Behind the suction mouth of a robot vacuum cleaner, air must not slip in under the cover. This part closes that gap against the floor across the mouth's width. The cover's underside is flat and 7.5 mm above the floor. The free strip on it is 9.7 mm wide and 288 mm long, bounded by the heels of the cover's skids in front and by its latches behind. The mouth itself is 261 mm wide. The robot drives forward at 0.32 m/s, also reverses, and crosses sills up to 15 mm high, which press the part flat. It wipes over hard floors, grit and carpet, with suction on its front side. One is needed per robot, 100,000 a year.

The gap is the same along the whole width, so the seal is a constant section: extruded EPDM cut to 280 mm, which covers the 261 mm mouth with some 9 mm to spare at each end. EPDM stays flexible and resists wear and ageing.

A foot 6.5 mm wide and 1 mm thick is stuck to the cover. From its front edge a lip runs down and back, and just touches the floor. The lip is about 1.4 mm thick at its root and 1 mm at its tip, so it folds back over a sill.

The slope does two jobs. Driving forward, the tip trails and doesn't catch. The outside air, pushing the lip toward the suction, swings its tip forward and down onto the floor, so it seals harder as suction rises.

In reverse the tip points into the travel and may flip under. How it recovers is to be tested.

CAD program (build123d, mm):

```python
"""Rear seal. x is forward, y up from the floor, and z runs across the robot, to its right."""

import math
from build123d import *

WALL = 2.5  # covers
FLOOR = 10


def hull(*circles):
    """Counter-clockwise round circles (x, y, r), with tangents between them; r < 0 is a hollow corner."""

    def wire(inset=0, z=0):
        ring = [(Vector(x, y, z), r - inset) for x, y, r in circles]
        normals = []
        for (a, ra), (b, rb) in zip(ring, ring[1:] + ring[:1]):
            normals.append(math.atan2((b - a).Y, (b - a).X) - math.acos((ra - rb) / (b - a).length))
        spoke = lambda t: Vector(math.cos(t), math.sin(t))
        edges = []
        for k, (centre, r) in enumerate(ring):
            start, end = normals[k - 1], normals[k]
            sweep = (end - start) % math.tau if r > 0 else -((start - end) % math.tau)
            if abs(r) > 1e-6:
                edges.append(Edge.make_three_point_arc(*(centre + spoke(start + sweep * f) * r for f in (0, 0.5, 1))))
            after, r_after = ring[(k + 1) % len(ring)]
            edges.append(Edge.make_line(centre + spoke(end) * r, after + spoke(end) * r_after))
        return Wire(edges)

    return wire


def polygon(*points):
    """Through corners (x, y) or (x, y, radius)."""
    area = sum(a[0] * b[1] - b[0] * a[1] for a, b in zip(points, points[1:] + points[:1]))
    points = points if area > 0 else points[::-1]

    def wire(inset=0, z=0):
        circles = []
        for before, here, after in zip(points[-1:] + points[:-1], points, points[1:] + points[:1]):
            u, v = (Vector(here[:2]) - Vector(before[:2])).normalized(), (Vector(after[:2]) - Vector(here[:2])).normalized()
            turn = math.copysign(1, u.cross(v).Z)
            r = turn * max(here[2] - turn * inset, 0.2) if len(here) > 2 else 0
            centre = Vector(here[:2]) + Vector(-u.Y - v.Y, u.X + v.X) * ((inset + r) / (1 + u.dot(v)))
            circles.append((centre.X, centre.Y, r))
        return hull(*circles)(0, z)

    return wire


def prism(outline, z0, z1, inset=0):
    return Solid.extrude(Face(outline(inset, z0)), (0, 0, z1 - z0))


COVER_UNDER = FLOOR - WALL
SEAL_X, SEAL_HALF = (110.5, 117), 140


def seal_section():
    """In x and y: a foot that is stuck under the cover, and a lip that trails on the floor."""
    (x0, x1), z = SEAL_X, COVER_UNDER
    return [(x0, z), (x0, z - 1), (x1 - 1.8, z - 1), (x1 - 5.4, 0), (x1 - 4.3, 0), (x1, z - 0.6), (x1, z)]


with BuildPart() as seal:
    add(prism(polygon(*seal_section()), -SEAL_HALF, SEAL_HALF))

result = seal.part
```
